Back wall of a scanning slot that runs round one end of a vehicle, and the seat of its wireless antenna.

- Datum: x from the vehicle's middle toward this end, y from its centreline, z from the floor.
- Body: end face at x 500. The slot begins in both sides at x 275, y ±373.5.
- Slot floor and ceiling: sheets at z 176.5 to 178 and 233 to 234.5, TIG welded to the wall.
- Scanner head: 66 mm diameter at (445, 320), seeing outward; it needs the widest view.
- Frame columns behind: faces at x 463, y 105 to 135 on both sides.
- The cover that holds the wall may sit 2 mm off.
- Antenna: 46 mm puck, 12 mm high, M16 thread 14 mm long with a nut. It must stay behind the end face and out of the scanner's sight.
- 150 a year.

The wall should lie as far back as the frame allows, since every millimetre widens the scanner's view. Its front face runs at x 467 across the end. With 1.5 mm sheet that leaves 2.5 mm to the columns, enough for the cover's 2 mm.

At each corner it turns 45° at (467, 242), passing the scanner's head with 6.6 mm to spare, and bends again at (384, 325) to run out to the side. From the scanner's axis the free view is then 237°.

It is one strip of DC01, laser cut with four bends, which welds cleanly to the slot's sheets. At 58 mm high it covers the edges of floor and ceiling, so both seams lie against a flat face.

The antenna sits at y 0 in a 16.4 mm hole. Its puck reaches x 479, 21 mm behind the end face, while the scanner's sight line passes there at about x 535.

The part in build123d (millimetres):

```python
"""Antenna wall. x and y are the vehicle's; z 0 is the wall's lower edge, 176.5 above the floor."""

import math
from build123d import *

WIDTH = 750
SIDE = WIDTH / 2
SKIN_T, SKIN_R = 1.5, 2.5
SLOT_LOW, SLOT_HIGH = 178, 233
SLOT_X = 275  # where the scanning slot begins
SLOT_WALL = [(SLOT_X, SIDE - SKIN_T), (384, 325), (467, 242)]
ANTENNA_THREAD = 16


def near(vertices, point):
    return min(vertices, key=lambda v: math.hypot(v.X - point[0], v.Y - point[1]))


def strip(points, t, r):
    """Section of a bent sheet: one face runs through the points, the metal lies to their left, r is the inside radius."""
    ways = [(Vector(b) - Vector(a)).normalized() for a, b in zip(points, points[1:])]
    pairs = list(zip([ways[0], *ways], [*ways, ways[-1]]))
    left = [Vector(p) + Vector(-(a + b).Y, (a + b).X) * (t / (1 + a.dot(b))) for p, (a, b) in zip(points, pairs)]
    with BuildSketch() as section:
        Polygon(*points, *[(q.X, q.Y) for q in reversed(left)], align=None)
        for p, q, (a, b) in list(zip(points, left, pairs))[1:-1]:
            outside, inside = (p, (q.X, q.Y)) if a.cross(b).Z > 0 else ((q.X, q.Y), p)
            fillet(near(section.vertices(), inside), r)
            fillet(near(section.vertices(), outside), r + t)
    return section.sketch


def round_the_end(half):
    """A line round one end of the body, from the right side to the left, given its left half from the side inward."""
    return [(x, -y) for x, y in half] + half[::-1]


def facing(origin, z, x=None):
    """The place at origin whose z axis points along z."""
    return Location(Plane(origin, x_dir=x or ((0, 1, 0) if z[0] and not z[1] else (1, 0, 0)), z_dir=z))


def make_slot_wall():
    with BuildPart() as wall:
        extrude(strip(round_the_end(SLOT_WALL), SKIN_T, SKIN_R), amount=SLOT_HIGH - SLOT_LOW + 2 * SKIN_T, dir=(0, 0, 1))
    return wall.part


ANTENNA_PLACE = facing((SLOT_WALL[-1][0], 0, (SLOT_HIGH - SLOT_LOW) / 2 + SKIN_T), (1, 0, 0))

with BuildPart() as wall:
    add(make_slot_wall())
    with Locations(ANTENNA_PLACE):
        Cylinder(ANTENNA_THREAD / 2 + 0.2, 4 * SKIN_T, mode=Mode.SUBTRACT)

result = wall.part
```
